This is the front of a small gimbal camera: it frames the lens, carries the image sensor's board and closes the camera's body. With the datum on the pitch axis at the lens's centre line (y rearward, z up), the body is a rounded 33 mm square that ends at y = −17, open inside by 27 × 30.4 mm with 6.5 mm corners, and its lower wall has an inner face at z = −15.2 with two screw holes at x = ±4.5, y = −13.8. The lens barrel is 18 mm in diameter and reaches y = −19.6; the board's front face is at y = −1, with holes at (±8.5, ±8.5) for 1.7 mm screws. The camera turns inside a clear radius of 27 mm, the module weighs about 10 g at up to 3 g, and one is needed for each of 100 aircraft a year. The module's rear end, 11 mm square, squeezes a soft thermal pad 1.5 mm thick into a 1.3 mm gap at the body's rear wall.

One piece should hold lens and board together, so that the module is fitted to the front on the bench and then slides into the body. Long posts, a spigot and a side tab come out of nylon powder without supports, and PA12 takes thread-forming screws.

The bezel is 4 mm deep, from y = −21 to −17. Its front edge is bevelled by 1.2 mm, so the corner turns at a radius of 26.0 mm, inside the 27 mm allowed. The lens sits 1.4 mm behind the front face, in a 22.5 mm recess with an 18.4 mm bore, where knocks don't reach it first.

Four 4.2 mm posts run back to y = −1 and carry the board. The module's weight puts only about 0.3 N on them at 3 g; the thermal pad pushes harder. Taken at 0.1 MPa for its squeeze of 13%, it gives 0.1 × 11² = 12 N, or 3 N a post. On a post's 12.4 mm² that is about 0.24 MPa, which is little for PA12.

The 2 mm spigot has 0.15 mm of play on each side and locates the bezel in the body. A tab lies on the body's lower wall and takes the two screws from below, so no screw shows at the front. The pad's 12 N acts 15.2 mm above the tab and tips the bezel about the body's edge, 3.2 mm from the screws: 12 × 15.2 / 3.2 = 57 N, or 29 N a screw. A 5 mm screw reaches 4 mm into the tab, and its point takes 1.4 mm of that. Over the 2.6 mm of full thread that is 29 / (π × 1.7 × 2.6) = 2.1 MPa of shear, which PA12 bears.

The part in FreeCAD (millimetres):

```python
"""Camera bezel."""

import math
import FreeCAD as App
import Part
from FreeCAD import Vector

EDGE = 0.3
SHELL = 1.5
CAMERA_W = 33
CAMERA_R = 7.5
CAMERA_FRONT = -21
CAMERA_SEAM = -17
CAMERA_ROOM = (27, 30.4)
CAMERA_ROOM_R = 6.5
LENS_RECESS_D = 22.5
LENS_D = 18
SENSOR_Y = -1
SENSOR_SCREWS, BEZEL_SCREWS, BEZEL_SCREW_Y = [(-8.5, 8.5), (8.5, 8.5), (-8.5, -8.5), (8.5, -8.5)], (-4.5, 4.5), -13.8
BEZEL_LAND = -CAMERA_ROOM[1] / 2
PILOT_17 = 1.35

Y_AXIS = Vector(0, 1, 0)


def polar(radius, angle, y):
    return Vector(radius * math.cos(math.radians(angle)), y, radius * math.sin(math.radians(angle)))


def posts(d, y0, y1, at):
    """Cylinders along Y at the given (x, z) places."""
    return [Part.makeCylinder(d / 2, y1 - y0, Vector(x, y0, z), Y_AXIS) for x, z in at]


def rounded_pad(size, y0, y1, corner):
    """A block centred on the Y axis, with its edges along Y rounded."""
    width, height = size
    box = Part.makeBox(width, y1 - y0, height, Vector(-width / 2, y0, -height / 2))
    return box.makeFillet(corner, [e for e in box.Edges if e.BoundBox.YLength > (y1 - y0) / 2])


def camera_section(y, width):
    """A rounded square with slightly bowed sides."""
    corner = CAMERA_R * width / CAMERA_W
    half = 0.665 * width * math.cos(math.radians(45))
    bow = width / 2 - half
    side_r = (half**2 + bow**2) / (2 * bow)
    # the corner arc is centred on the diagonal and touches both sides from within
    shift = side_r - width / 2
    reach = side_r - corner
    centre = (math.sqrt(2 * reach**2 - shift**2) - shift) / 2
    touch_x = centre * side_r / reach
    touch_z = (centre + shift) * side_r / reach - shift
    touch = math.hypot(touch_x, touch_z)
    turn = math.degrees(math.atan2(touch_z, touch_x)) - 45
    tip = centre * math.sqrt(2) + corner

    edges = []
    for angle in range(45, 405, 90):
        start = polar(touch, angle + turn, y)
        end = polar(touch, angle + 90 - turn, y)
        following = polar(touch, angle + 90 + turn, y)
        edges.append(Part.Arc(start, polar(width / 2, angle + 45, y), end).toShape())
        edges.append(Part.Arc(end, polar(tip, angle + 90, y), following).toShape())
    return Part.Wire(edges)


depth = CAMERA_SEAM - CAMERA_FRONT
rows = [(CAMERA_FRONT, CAMERA_W - 2.4), (CAMERA_FRONT + 1.2, CAMERA_W), (CAMERA_SEAM - 0.3, CAMERA_W), (CAMERA_SEAM, CAMERA_W - 0.6)]
part = Part.makeLoft([camera_section(y, width) for y, width in rows], True, True)

spigot_end = CAMERA_SEAM + 2
spigot = rounded_pad([size - 0.3 for size in CAMERA_ROOM], CAMERA_SEAM, spigot_end, CAMERA_ROOM_R - 0.15)
spigot = spigot.makeChamfer(EDGE, [e for e in spigot.Edges if e.CenterOfMass.y > spigot_end - 0.01])
part = part.fuse(spigot).removeSplitter()
part = part.cut(rounded_pad([size - 3 for size in CAMERA_ROOM], CAMERA_SEAM - 1, spigot_end, CAMERA_ROOM_R - SHELL))

# this tab is screwed down on the housing's floor
tab = Part.makeBox(13.6, 7, 4.4, Vector(-13.6 / 2, BEZEL_SCREW_Y - 1 - 7 / 2, BEZEL_LAND))
part = part.fuse(tab).removeSplitter()
part = part.cut([Part.makeCylinder(PILOT_17 / 2, 4.4, Vector(x, BEZEL_SCREW_Y, BEZEL_LAND)) for x in BEZEL_SCREWS])

part = part.fuse(posts(4.2, CAMERA_FRONT + 2, SENSOR_Y, SENSOR_SCREWS)).removeSplitter()
part = part.cut(posts(PILOT_17, SENSOR_Y - 5, SENSOR_Y, SENSOR_SCREWS))

recess, bore = LENS_RECESS_D / 2, LENS_D / 2 + 0.2
part = part.cut(Part.makeCone(recess, recess - 0.8, 1.2, Vector(0, CAMERA_FRONT, 0), Y_AXIS))
part = part.cut(Part.makeCylinder(bore, depth, Vector(0, CAMERA_FRONT, 0), Y_AXIS))

result = part.removeSplitter()
Part.show(result)
```
